Staff change the robot's battery through a window in the back of its base. Please design the cover for that window.

The window is 264 wide and 132 high, its middle 137 above the floor. The base is a painted plastic shell with a doubly curved back. On the centre line the surface lies 272 behind the robot's axis at a height of 80, 264 at 135 and 249 at 195. At 144 to either side it has fallen away by about 7, 12 and 17 more at those heights. Four M5 threaded inserts sit at 144 each side, 45 above and 45 below the window's middle; their heads stand 1 proud. The shell's dimensions scatter by up to 1%.

The cover carries no load beyond knocks from chairs and shoes. It gets splashed and wiped, and should look like part of the base. The base's lower edge is at 40. We need 150 a year and can't spend much on a tool.

A flat lid would stand off at its sides, since the base falls away 7 to 17 mm there. The door has to follow the curve, and vacuum forming does that over one cheap tool. I use 2.5 mm ABS, which thins to about 2.2 as it is drawn, and paint it to match the base.

It measures 312 by 168, with 15 mm corners, so it laps the window by 24 at the sides and at least 12 above and below. Splashes from behind strike the lap, not the window; how much water creeps in through the 1 mm gap at the top is to be tested. That lap also puts the four inserts on solid shell, outside the window.

The inner face is formed 1 mm off the base's surface, so the door lies on the inserts' heads and isn't bent by its screws. The four holes are level slots, 6.6 high and 9 long. Round 6.6 holes would give each M5 screw 0.8 of play any way, and that doesn't take up the shell's scatter: 1% of the 144 from the middle to an insert is 1.4. The slots give 2 sideways; up and down they give 0.8, and the scatter is under 0.5. Each screw gets a washer 15 across: with an insert 1.4 off, the slot's end lies 5.9 from the screw's axis, and a 9.5 head would leave it open to splashes. There are no ribs or hinges: the curve stiffens the sheet, and four screws are quick enough for a battery change.

The part in build123d (millimetres):

```python
"""Battery door. About its crown, 267 behind the robot's axis and 137 above the floor; z points out of the base's back, 10 degrees upward, and y up the door. It follows the base's back and lies on four rivet nuts."""

import math
from functools import cache
from build123d import *

HEM = 40
BELT = 290
NUT_HEAD = 1
BASE = ((HEM, 324, -292, 272, 3.3), (80, 319, -299, 272, 3), (135, 304, -301, 264, 2.65), (195, 283, -292, 249, 2.45), (250, 262, -269, 232, 2.45), (BELT, 247, -242, 219, 2.55))
BASE_WIDEST = 15
WIDE_HOLE = 6.6
DOOR_SLOT = 9  # the screw holes' length: the shell's scatter moves an insert 1.4 sideways; a washer 15 across covers each
DOOR_W, DOOR_H, DOOR_R, DOOR_T = 312, 168, 15, 2.2  # battery door in the base's back; a 2.5 sheet thins to this in forming
DOOR_Y, DOOR_Z, DOOR_LEAN = 267, 137, 10
DOOR_SCREWS = [(x, DOOR_Z + z) for x in (-144, 144) for z in (-45, 45)]
CUT = Mode.SUBTRACT
SIDES = (-1, 1)


def blend(rows):
    """The row at any share of the way along a smooth curve through the given rows."""
    steps = [math.dist(a[:4], b[:4]) for a, b in zip(rows, rows[1:])]
    rates = [[(v - u) / h for u, v in zip(a, b)] for a, b, h in zip(rows, rows[1:], steps)]
    inner = [[(p * g + q * h) / (g + h) for p, q in zip(a, b)] for a, b, h, g in zip(rates, rates[1:], steps, steps[1:])]
    slopes = [[2 * r - s for r, s in zip(rates[0], inner[0])], *inner, [2 * r - s for r, s in zip(rates[-1], inner[-1])]]

    def row(share):
        s, k = share * sum(steps), 0
        while k < len(steps) - 1 and s > steps[k]:
            s, k = s - steps[k], k + 1
        t, h = s / steps[k], steps[k]
        return [(1 + 2 * t) * (1 - t) ** 2 * a + t * (1 - t) ** 2 * h * p + t * t * (3 - 2 * t) * b + t * t * (t - 1) * h * q for a, b, p, q in zip(rows[k], rows[k + 1], slopes[k], slopes[k + 1])]

    return row


def spot(row, angle, widest):
    """A point on one row's outline."""
    z, half, front, back, n = row
    c, s = math.cos(angle), math.sin(angle)
    r = (abs(c) ** n + abs(s) ** n) ** (-1 / n)
    middle = (back + front) / 2
    widest = middle if widest is None else widest
    return Vector(half * r * c, widest + (back - front) / 2 * r * s + (middle - widest) * (r * s) ** 2, z)


def sunk(row, share, angle, widest, depth):
    """The point that lies depth under the surface."""
    p = spot(row(share), angle, widest)
    return p - (spot(row(share), angle + 1e-4, widest) - p).cross(spot(row(share + 1e-5), angle, widest) - p).normalized() * depth


def share_at(row, share, angle, widest, depth, up, level):
    """The share of the way at which the point that lies depth under the surface is at that level along up."""
    for _ in range(12):
        z = sunk(row, share, angle, widest, depth).dot(up)
        share += (level - z) * 1e-4 / (sunk(row, share + 1e-4, angle, widest, depth).dot(up) - z)
    return share


@cache
def skin(rows, widest=None, depth=0, ends=None, folds=0):
    """A smooth solid along z through the rows; with depth, the body that lies that far under it. A flat end is (level, tilt, edge radius). Cloth has folds."""
    row, count, around, lines = blend(rows), 3 * len(rows), 32, []
    steps = [0.2 * i / count + 0.4 * (1 - math.cos(math.pi * i / count)) for i in range(count + 1)]  # closer at the ends
    for k in range(around):
        angle, rims, span = math.pi / 2 + 2 * math.pi * k / around, [], []
        for way, (level, tilt, edge) in zip(SIDES, ends or ((rows[0][0], 0, 0), (rows[-1][0], 0, 0))):
            radius, up = edge or depth, Vector(0, -math.sin(math.radians(tilt)), math.cos(math.radians(tilt)))
            span.append(share_at(row, max(way, 0), angle, widest, radius, up, level - way * radius))
            centre = sunk(row, span[-1], angle, widest, radius)
            out = sunk(row, span[-1], angle, widest, radius - 1) - centre
            rims.append([centre + (out * (1 - t / 4) + up * way * t / 4).normalized() * (radius - depth) for t in range(5)] if edge else [])
        shares = [span[0] + (span[1] - span[0]) * t for t in steps]
        side = [sunk(row, s, angle, widest, depth - folds * math.sin(math.pi * s) ** 2 * s * (1 + math.sin(26 * s + 3 * angle))) for s in shares]
        lines.append((rims[0][::-1], side, rims[1]))
    bands = [[Wire([Edge.make_spline(list(ring), periodic=True, parameters=list(range(around + 1)))]) for ring in zip(*band)] for band in zip(*lines) if band[0]]
    if len(bands) == 1:
        return Solid.make_loft(bands[0])
    return Solid(Shell([Face(bands[0][0]), *(face for band in bands for face in Shell.make_loft(band).faces()), Face(bands[-1][-1])]))


def front_of(body, x, z, pick=min):
    """The plane that touches a body's front at x, z; with max, its back."""
    point, normal = pick(body.faces().sort_by(SortBy.AREA)[-1].find_intersection_points(Axis((x, -1000, z), (0, 1, 0))), key=lambda hit: hit[0].Y)
    return Plane(point, x_dir=Vector(0, 0, 1).cross(normal), z_dir=normal)


DOOR_PLANE = Plane((0, DOOR_Y, DOOR_Z), x_dir=(-1, 0, 0), z_dir=(0, math.cos(math.radians(DOOR_LEAN)), math.sin(math.radians(DOOR_LEAN))))


@cache
def door_planes():
    return [front_of(skin(BASE, BASE_WIDEST), x, z, max) for x, z in DOOR_SCREWS]


local = DOOR_PLANE.location.inverse()
with BuildPart() as part:
    with BuildSketch():
        RectangleRounded(DOOR_W, DOOR_H, DOOR_R)
    extrude(amount=50, both=True)
    add(local * skin(BASE, BASE_WIDEST, -NUT_HEAD - DOOR_T), mode=Mode.INTERSECT)
    add(local * skin(BASE, BASE_WIDEST, -NUT_HEAD), mode=CUT)
    with BuildSketch(*[Plane(local * plane.location) for plane in door_planes()]):
        SlotOverall(DOOR_SLOT, WIDE_HOLE)
    extrude(amount=5, both=True, mode=CUT)

result = part.part
```
